Design the hollow spindle of an indexing head that grips 20 mm parts. Positions run rearward in mm from the housing cover's outer face.

A nose cap (M52x1.5, register 56) seats on the front end at -157.5 and reaches back to -111. Inside, a 38 mm closing sleeve slides between -157.3 and -97.3, keyed by a 6 mm cross pin at -115; a 16 mm push bar follows it out to the rear. A 60 mm shaft seal runs from -107 to -99.

Bearings: 50 mm bore from -98 to -78; 25 mm bore from -13 to 2, then an M25x1.5 locknut 9 wide. Between them come needle bearings for a 35 mm shaft, from -68 to -43; a notch plate of 30 mm bore from -39 to -27, with an 8x7x12 key; and an M30x1.5 drum to -17.

Loads: 1,000 N down at -165, 55 N m at the key, 3,950 N forward through the nose. It runs in grease. 300 a year.

Needles run directly on this shaft, and a seal and a sleeve rub on it, so it needs hard surfaces, while threads and core should stay tough. I turn it in 16MnCr5, mill the keyway, case-harden, and grind the seats; the threads are kept soft.

Behind the seal collar the diameters only step down, 60, 50, 35, 30, 25, so everything behind it slides on from the rear. The 38 mm socket stops at -96, just behind the front bearing's shoulder. From there a 17 mm bore clears the push bar and leaves a thick wall for the gears.

At that shoulder the wall is 6 mm: 1,000 N x 67 mm / 8,180 mm³ = 8 MPa. The key sees 55 N m / 15 mm = 3,670 N, or 38 MPa in shear. Its slot has round ends and stops at -43, where the needles end. Relief grooves 3 mm wide let the threading tool run out.

CAD program (CadQuery, mm):

```python
"""Spindle."""

import math
import cadquery as cq

PLAY = 0.04
TIGHT = 0.03
COVER_T = 16
BOSS_AT = -98
FRONT_BEARING, FRONT_AT = (50, 80, 20, 15.5), -98  # ISO 355 32010: bore, outside, width, cup
REAR_BEARING = (25, 47, 15, 11.5)
REAR_AT = 2
SEAL = (60, 75, 8)  # DIN 3760
CAP_T = 12
CAP_AT = BOSS_AT - CAP_T
NOSE_AT = -165
NOSE_L = 54
NOSE_WALL = 7.5
NOSE_THREAD = 52
REGISTER_D = 56
REGISTER_L = 24
RELIEF_W, RELIEF = 3, 2.4
JOURNAL_D, HUB_D, TAIL_AT = 35, 30, 12
KEY_W = 8
KEY_H = 7
KEY_DEPTH = 4
SLEEVE_D = 38
SOCKET_AT = -96
PIN_D = 6
PIN_AT = -115
BAR_BORE = 17
PINION_AT = -69
END_FLOAT = 0.1
PLATE_AT = -39
PLATE_T = 12
MIDDLE_AT = PLATE_AT + PLATE_T / 2


def chamfered(rows):
    """A turned outline as (radius, z) points, with its chamfers."""
    points = []
    for k, (d, z, *size) in enumerate(rows):
        for d2, z2, *_ in (rows[k - 1], rows[(k + 1) % len(rows)]) if size else ():
            share = size[0] / math.hypot((d2 - d) / 2, z2 - z)
            points.append(((d + (d2 - d) * share) / 2, z + (z2 - z) * share))
        if not size:
            points.append((d / 2, z))
    return points


FACE_AT, COLLAR_AT, NUT_AT = NOSE_AT + NOSE_WALL, NOSE_AT + NOSE_L, PLATE_AT + PLATE_T
REGISTER_AT, THRUST_AT, NECK_AT = COLLAR_AT - REGISTER_L + 1, PINION_AT - END_FLOAT, -COVER_T - 1
SPINDLE_OUT = [
    (NOSE_THREAD, FACE_AT, 1.2), (NOSE_THREAD, REGISTER_AT), (REGISTER_D - PLAY / 2, REGISTER_AT, 0.5),
    (REGISTER_D - PLAY / 2, CAP_AT), (SEAL[0], CAP_AT, 1), (SEAL[0], FRONT_AT, 0.5), (FRONT_BEARING[0] + TIGHT / 2, FRONT_AT),
    (FRONT_BEARING[0] + TIGHT / 2, THRUST_AT, 0.5), (JOURNAL_D, THRUST_AT), (JOURNAL_D, PLATE_AT, 0.5), (HUB_D, PLATE_AT),
    (HUB_D, NECK_AT, 1.2), (REAR_BEARING[0], NECK_AT), (REAR_BEARING[0], TAIL_AT, 1.2)]
SPINDLE_IN = [(BAR_BORE, TAIL_AT), (BAR_BORE, SOCKET_AT), (SLEEVE_D, SOCKET_AT), (SLEEVE_D, FACE_AT, 1)]
SPINDLE_RELIEFS = [(NOSE_THREAD, REGISTER_AT - RELIEF_W), (HUB_D, NUT_AT - 2), (REAR_BEARING[0], REAR_AT - 2)]

reliefs = (
    cq.Workplane("XZ")
    .pushPoints([(d / 2, z + RELIEF_W / 2) for d, z in SPINDLE_RELIEFS])
    .rect(RELIEF, RELIEF_W)
    .revolve(360, (0, 0, 0), (0, 1, 0))
)
keyway = (
    cq.Workplane("ZX")
    .workplane(offset=HUB_D / 2 - KEY_DEPTH)
    .center(MIDDLE_AT, 0)
    .slot2D(PLATE_T + KEY_W, KEY_W)
    .extrude(KEY_H)
)
pin_hole = (
    cq.Workplane("ZX")
    .center(PIN_AT, 0)
    .circle(PIN_D / 2)
    .extrude(REGISTER_D / 2, both=True)
)

spindle = (
    cq.Workplane("XZ")
    .polyline(chamfered(SPINDLE_OUT + SPINDLE_IN))
    .close()
    .revolve(360, (0, 0, 0), (0, 1, 0))
    .cut(reliefs)
    .cut(keyway)
    .cut(pin_hole)
)

result = spindle
```
